Sixteen of these stand in the turning table of a tablet press, 960 a year, and in each one two punches with 9.96 mm tips press dry, non-corrosive powder into a round 10 mm tablet; with this tablet the press is set to give way at 25 kN. The pocket is 30.16 mm across and 22.23 mm deep, with a ledge round a 24 mm hole, and a scraper sweeps the table's top, so nothing may stand proud or leave a gap for powder. An M8 screw with a 90° cone point comes in from the side at half the pocket's depth, its 2 mm tip reaching 2 mm past the pocket's wall; the lower punch never leaves the part in service, but the upper one enters at every turn.

Powder wears the bore and punches run in it with 0.02 mm a side, so the die is tool steel O1: turned, hardened, then ground on the outside, in the bore and on both faces.

It is 30.14 mm across, 0.02 mm less than the pocket, and 22.23 mm high, so it lies flush. The top outer edge stays sharp, because a chamfer there would collect powder. The lower edge has 0.8 mm to lead it into the pocket.

A groove 2.2 mm deep with 45° sides runs right round at mid-height. The screw's cone seats in it at any angle, so the die needs no aligning. The two corners at the groove's floor have a radius of 0.5 mm, because a crack could start from a sharp corner in hardening. In a groove only 2 mm deep, these radii would hold the screw 0.05 mm further out, on the rim of its tip. The other 0.2 mm lets its cone bear on the groove's sides.

Behind the groove 7.9 mm of wall remains. The powder sees 25,000 N / 78.5 mm² = 318 MPa. Even if all of that pressed on the wall, the hoop stress would be 318 x (12.87² + 5²) / (12.87² - 5²) = 431 MPa.

Both mouths of the bore are chamfered by 0.3 mm. The upper punch has to find its way in at every turn. The lower punch is pushed in from below whenever the tools are fitted, also with 0.02 mm a side, and a sharp edge there could nick its tip.

The model, in build123d:

```python
"""Die."""

from build123d import *

HERE = Location()
ADD = Mode.ADD
SEAT = 0.01  # taken off the die's radius, so that it slides into its pocket
QUENCH_R = 0.5  # the least inside corner of a piece that is hardened
TABLET_D = 10
DIE_D, DIE_H = 30.16, 22.23
DIE_GROOVE = (DIE_H / 2 - 3, DIE_H / 2 + 3)


def outline(points):
    """A face through (x, y) or (x, y, corner radius)."""
    with BuildSketch() as s:
        Polygon(*[p[:2] for p in points], align=None)
        for x, y, r in [p for p in points if len(p) == 3]:
            fillet(s.vertices().sort_by_distance((x, y, 0))[0], r)
    return s.sketch


def turn(profile, place=HERE, mode=ADD):
    """Revolves (r, z) or (r, z, corner radius) about the place's z."""
    revolve(place * (Plane.XZ * outline(profile)), Axis(place.position, Plane(place).z_dir), mode=mode)


r, (low, high) = DIE_D / 2 - SEAT, DIE_GROOVE
with BuildPart() as p:
    turn([(TABLET_D / 2, 0.3), (TABLET_D / 2 + 0.3, 0), (r - 0.8, 0), (r, 0.8), (r, low), (r - 2.2, low + 2.2, QUENCH_R), (r - 2.2, high - 2.2, QUENCH_R), (r, high), (r, DIE_H),
          (TABLET_D / 2 + 0.3, DIE_H), (TABLET_D / 2, DIE_H - 0.3)])

result = p.part
```
